Each drive wheel of a robot vacuum has a three-stage spur reduction. This is its second intermediate gear, two per robot, so 120,000 a year.

It turns freely on a fixed 2 mm steel pin. Heights are along that pin from the gearbox datum: it has room from a shoulder at 7.65 to the cover at 18.3.

- Driven by: 12 teeth, module 0.5, profile shift +0.3, acetal, 15.0 mm away, from 7.3 to 12.0.
- Drives: 45 teeth, module 0.7, shift −0.3, acetal, 19.95 mm away, from 12.3 to 17.8.

Pressure angle is 20° and backlash 0.09 mm in each mesh. The driven wheel turns at 90 rpm with 0.15 N m, and at most 0.5 N m when the robot is stuck. The box is closed and greased once. It should run quietly.

The centre distances settle the teeth: 48 at module 0.5, and 12 at module 0.7. Both run against acetal, and acetal on acetal squeaks and wears, so this gear is moulded in nylon, PA6.

At 0.5 N m the small pinion's teeth carry 0.5 / 0.01575 = 32 N. Over 5.5 mm of contact, with a form factor of 0.25, that is 32 / (5.5 × 0.7 × 0.25) = 33 MPa, and a third of it in normal running.

Twelve teeth would be undercut at standard proportions. A shift of +0.3 avoids that, and −0.3 on the large wheel keeps its centre distance standard.

The large wheel is 4 mm wide with a 1.8 mm web, so the plastic shrinks evenly. The pinion is 6.3 mm long and overlaps its partner at both ends. The bore is 2.2 mm, and the whole gear has 0.35 mm of end play.

The model, in CadQuery:

```python
"""Second gear, drawn from the large wheel's free face, which stands 7.8 above the gearbox datum; the pinion points to the cover."""

import math
import cadquery as cq

FINE, COARSE, PINION_TEETH, SHIFT, BACKLASH = 0.5, 0.7, 12, 0.3, 0.09  # modules of the teeth
WHEEL_TEETH = (48, 48, 45)
CASE_DEPTH = 18.3
GEAR_Z, GEAR_W = (3.3, 7.8, 12.3), (4, 4, 5.5)  # the three large wheels
PIN_D = 2


def tan(degrees):
    return math.tan(math.radians(degrees))


def polar(radius, degrees):
    return radius * math.cos(math.radians(degrees)), radius * math.sin(math.radians(degrees))


def gear_outline(plane, module, teeth, shift):
    """Involute teeth of 20 degrees; one tooth points along +x."""
    pitch = module * teeth / 2
    base, tip, root = pitch * math.cos(math.radians(20)), pitch + module * (1 + shift), pitch - module * (1.25 - shift)
    half = (module * (math.pi / 2 + 2 * shift * tan(20)) - BACKLASH / 2) / (2 * pitch) + tan(20) - math.radians(20)
    flank = [(r, math.degrees(half - math.tan(math.acos(base / r)) + math.acos(base / r))) for r in (base, (base + tip) / 2, tip)]
    step = 360 / teeth
    foot = flank[0][1]
    outline = plane.moveTo(*polar(base, -foot))
    for k in range(teeth):
        rising, falling = ([polar(r, k * step + way * a) for r, a in flank] for way in (-1, 1))
        outline = (
            outline.threePointArc(rising[1], rising[2])
            .lineTo(*falling[2])
            .threePointArc(falling[1], falling[0])
            .lineTo(*polar(root, k * step + foot))
            .lineTo(*polar(root, (k + 1) * step - foot))
            .lineTo(*polar(base, (k + 1) * step - foot))
        )
    return outline.close()


teeth = WHEEL_TEETH[1]
width = GEAR_W[1]
pinion_module = COARSE
pinion_width = CASE_DEPTH - 0.2 - GEAR_Z[1] - GEAR_W[1]

wheel = gear_outline(cq.Workplane("XY"), FINE, teeth, -SHIFT).extrude(width)
pinion = gear_outline(cq.Workplane("XY", origin=(0, 0, width)), pinion_module, PINION_TEETH, SHIFT).extrude(pinion_width)
recess = cq.Workplane("XY").circle((FINE * teeth - 5) / 2).circle(5.4 / 2).extrude(width - 1.8)
bore = cq.Workplane("XY").circle((PIN_D + 0.2) / 2).extrude(width + pinion_width)

result = wheel.union(pinion).cut(recess).cut(bore)
```
